A fan rotor is a thin steel cup on a hard shaft, and this piece joins the two. Measure z along the shaft, with the cup's floor between z = 22.8 and 24.

- Cup: floor 1.2 mm thick with a 7 mm hole. The joint must be permanent and hold the cup square to the shaft at 250 rev/s.
- Shaft: 3.99 mm, hardened, pressed in after the cup is fixed; its end lies at z = 24.6.
- Spring: 5.5 mm outside, 4.5 mm inside, pushes up on this piece at z = 21.5 with 5 N.
- Below: the motor's windings reach z = 20.5.
- Above: the rotor's outer face lies at z = 26. In half of the rotors plastic is moulded over the joint; in the others it stays open.
- Number needed: 200,000 a year.

A 1.2 mm floor is too thin to hold a shaft square by itself, so the bush gives the shaft 3.1 mm of bore, from z = 21.5 to 24.6. The bore is 3.95 mm, a press fit of 0.04 mm on the shaft.

It is turned and reamed in one chucking from brass C260, a ductile grade whose neck can be spun over without cracking, and then nickel plated. A 9 mm collar, 1.3 mm thick, lies under the cup's floor and squares it. Its lower face also takes the spring, 1 mm clear of the windings.

The neck is made 6.95 mm to enter the 7 mm hole. Staking swells it to fill the hole and spreads its end into a head 8 mm across and 0.6 mm high, which clamps the floor. The head ends level with the shaft, and 1.4 mm of room is left above for plastic where the joint is covered.

CAD program (CadQuery, mm):

```python
"""Bush. Its neck is spun over onto the cup."""

import cadquery as cq

CUP_T = 1.2
CUP_TOP = 24
BUSH_D, BUSH_NECK, BUSH_BORE, BUSH_Z, BUSH_HEAD_D, BUSH_HEAD_H = 9, 7, 3.95, 21.5, 8, 0.6

under = CUP_TOP - CUP_T

result = (
    cq.Workplane("XY", origin=(0, 0, BUSH_Z))
    .circle(BUSH_D / 2)
    .extrude(under - BUSH_Z)
    .faces(">Z")
    .workplane()
    .circle(BUSH_NECK / 2)
    .extrude(CUP_T)
    .faces(">Z")
    .workplane()
    .circle(BUSH_HEAD_D / 2)
    .extrude(BUSH_HEAD_H)
    .faces(">Z")
    .workplane()
    .hole(BUSH_BORE)
)
```
